10,000 a year of the fixed plate that a holding brake's friction disc is pressed against, with 459 N, between radii 41 and 46.5. Take the rubbed face as zero and measure away from the disc. Three spacers, 6.4 mm thick with M3 screws through them, end on that face at radius 50.5, at 15, 135 and 255 degrees. Soldered wire ends stand up to 3.65 mm from the face, at radius 55, 6.8 degrees to each side of 0, 30, 60 and every further 30 degrees. Motor leads 2 mm thick rise past the plate at the same radius, at 75, 90 and 105 degrees. A hub 54.2 mm across its corners turns in the middle.

The plate has little depth: the wire ends leave 3.65 mm. At 2.9 mm thick it keeps 0.75 mm from them in depth, and each ear stands between two of them, 4 mm clear at the sides. The screws are countersunk so that no head stands in that gap; the cone takes about 1.7 mm of the thickness.

It is blanked from mild steel, and the rubbed face is ground.

A full ring out to the spacers would block the motor leads. The ring is therefore 95 mm across, just past the disc's rubbing rim, and only three ears 9 mm wide reach out to the spacers. Each passes on 153 N, and 2.5 mm radii ease the corners where ear meets ring. The 58 mm bore clears the hub by 1.9 mm all round.

The model, in CadQuery:

```python
"""Brake end plate. Its three ears stand between the wire ends, and the motor leads pass outside its rim.

The countersunk face is at z = 0; the rubbed face, the brief's zero, is at z = 2.9 and looks toward +z.
"""

from math import cos, hypot, radians, sin
import cadquery as cq

CLEAR = {2: 2.2, 3: 3.4, 4: 4.5, 5: 5.5}
COUNTERSINK_D = 6.72  # ISO 10642 M3
BRAKE_CIRCLE_R = 50.5
SPACER_ANGLES = (15, 135, 255)
END_PLATE_T, END_PLATE_ID, END_PLATE_D, END_PLATE_EAR = 2.9, 58, 95, 9


def polar(r, angle):
    return r * cos(radians(angle)), r * sin(radians(angle))


SPACERS = [polar(BRAKE_CIRCLE_R, a) for a in SPACER_ANGLES]


def ear_root(edge):
    """Whether an upright edge stands where an ear meets the rim."""
    c = edge.Center()
    on_rim = abs(hypot(c.x, c.y) - END_PLATE_D / 2) < 0.01
    return on_rim and min(hypot(c.x - x, c.y - y) for x, y in SPACERS) < END_PLATE_EAR


plate = (
    cq.Workplane("XY")
    .circle(END_PLATE_D / 2)
    .extrude(END_PLATE_T)
    .polarArray(BRAKE_CIRCLE_R - END_PLATE_EAR / 2, SPACER_ANGLES[0], 360, len(SPACER_ANGLES))
    .slot2D(2 * END_PLATE_EAR, END_PLATE_EAR)
    .extrude(END_PLATE_T)
    .edges("|Z")
    .filter(ear_root)
    .fillet(2.5)
    .faces(">Z")
    .workplane(origin=(0, 0, 0))
    .hole(END_PLATE_ID)
)

# The countersunk face looks toward -z, away from the disc; its local y is -y.
front = cq.Workplane(cq.Plane(origin=(0, 0, 0), xDir=(1, 0, 0), normal=(0, 0, -1)))
plate = (
    plate.copyWorkplane(front)
    .pushPoints([(x, -y) for x, y in SPACERS])
    .cskHole(CLEAR[3], COUNTERSINK_D, 90)
)

result = plate
```
